- What it does: gives a toy car's driven wheel its grip and some cushioning.
- Finished size: 65 mm outside diameter, to match the front wheels.
- Rim, measured from the wheel's middle plane: two seats, 43 mm across, each from 9.5 to 13.0 mm out. Outside each is a lip, 46.2 mm across and 1.3 mm thick; inside each is a ridge 0.7 mm high.
- Room: the car's body leaves 23 mm outward from the middle plane.
- Load: 7 N down, and up to 2.8 N of drive at the tread.
- It must stay on without glue, yet be replaceable by hand.
- Floors, carpet and dry pavement.
- Two per car, 200,000 a year.

Grip and stretch both point to natural rubber. The tyre is pressed and cured round a mandrel, then stripped off warm; a split ring forms the tread.

To stay on without glue, its beads are moulded at 41.6 mm for a 43 mm seat, a stretch of about 3%. Getting them over the 46.2 mm lip takes 11%, which rubber allows by hand. Each bead is 3.4 mm wide and fills the 3.5 mm between lip and ridge, so it can't walk sideways.

The tyre is 30 mm wide and hollow between its beads, with a tread 2.8 mm thick, so it can give over small bumps. The tread is crowned by 0.6 mm and runs into rounded shoulders. Four grooves, 0.8 mm wide and up to 1 mm deep, break up the tread and leave at least 1.8 mm of rubber beneath them.

The part in CadQuery (millimetres):

```python
"""Tyre."""

from math import cos, radians, sin
import cadquery as cq


def polar(radius, angle, about=(0, 0)):
    return about[0] + radius * cos(radians(angle)), about[1] + radius * sin(radians(angle))


GAP = 0.1  # between mouldings that lie side by side
TYRE_D, TYRE_W, TYRE_CROWN, SHOULDER_R = 65, 30, 0.6, 4.2
TYRE_WALL, BEAD_W = 2.8, 3.4
BEAD_STRETCH = 0.7  # on the radius: the bead is moulded 3 % under its seat
GROOVES, GROOVE_PITCH, GROOVE_W, GROOVE_DEPTH = 4, 5.8, 0.8, 0.7
KERB_ANGLE, KERB_R = 55, 0.3  # a fine rib round each sidewall, so far down the shoulder
RIM_D = 46.2
RIM_W = 28.6
RIM_LIP_T = 1.3
BEAD_D = 43

tread, half, bead, lip = TYRE_D / 2, TYRE_W / 2, BEAD_D / 2 - BEAD_STRETCH, RIM_D / 2 + GAP
heel, edge, belly = RIM_W / 2 - RIM_LIP_T, tread - TYRE_CROWN, tread - TYRE_CROWN - SHOULDER_R

profile = cq.Sketch()
for inset, foot in ((0, heel), (TYRE_WALL, heel - BEAD_W)):
    profile.arc((edge - inset, SHOULDER_R - half), (tread - inset, 0.0), (edge - inset, half - SHOULDER_R))
    for s in (1, -1):
        shoulder = polar(SHOULDER_R - inset, s * 45, (belly, s * (half - SHOULDER_R)))
        wall_start = (belly, s * (half - inset))
        wall_end = (lip + inset / 2, s * (RIM_W / 2 - 1.2 * inset))
        profile.arc((edge - inset, s * (half - SHOULDER_R)), shoulder, wall_start)
        profile.edge(cq.Edge.makeTangentArc(cq.Vector(*wall_start), cq.Vector(-1, 0), cq.Vector(*wall_end)))
        profile.segment(wall_end, (lip, s * foot))
        profile.segment((lip, s * foot), (bead, s * foot))
for s in (1, -1):
    profile.segment((bead, s * heel), (bead, s * (heel - BEAD_W)))

profile = (
    profile.assemble()
    .push([(tread, (i - (GROOVES - 1) / 2) * GROOVE_PITCH) for i in range(GROOVES)])
    .slot(2 * GROOVE_DEPTH + TYRE_CROWN - GROOVE_W, GROOVE_W, mode="s")
    .push([polar(SHOULDER_R - GAP, s * KERB_ANGLE, (belly, s * (half - SHOULDER_R))) for s in (1, -1)])
    .circle(KERB_R)
    .reset()
    .clean()
)

result = cq.Workplane("XZ").placeSketch(profile).revolve(360, (0, 0, 0), (0, 1, 0))
```
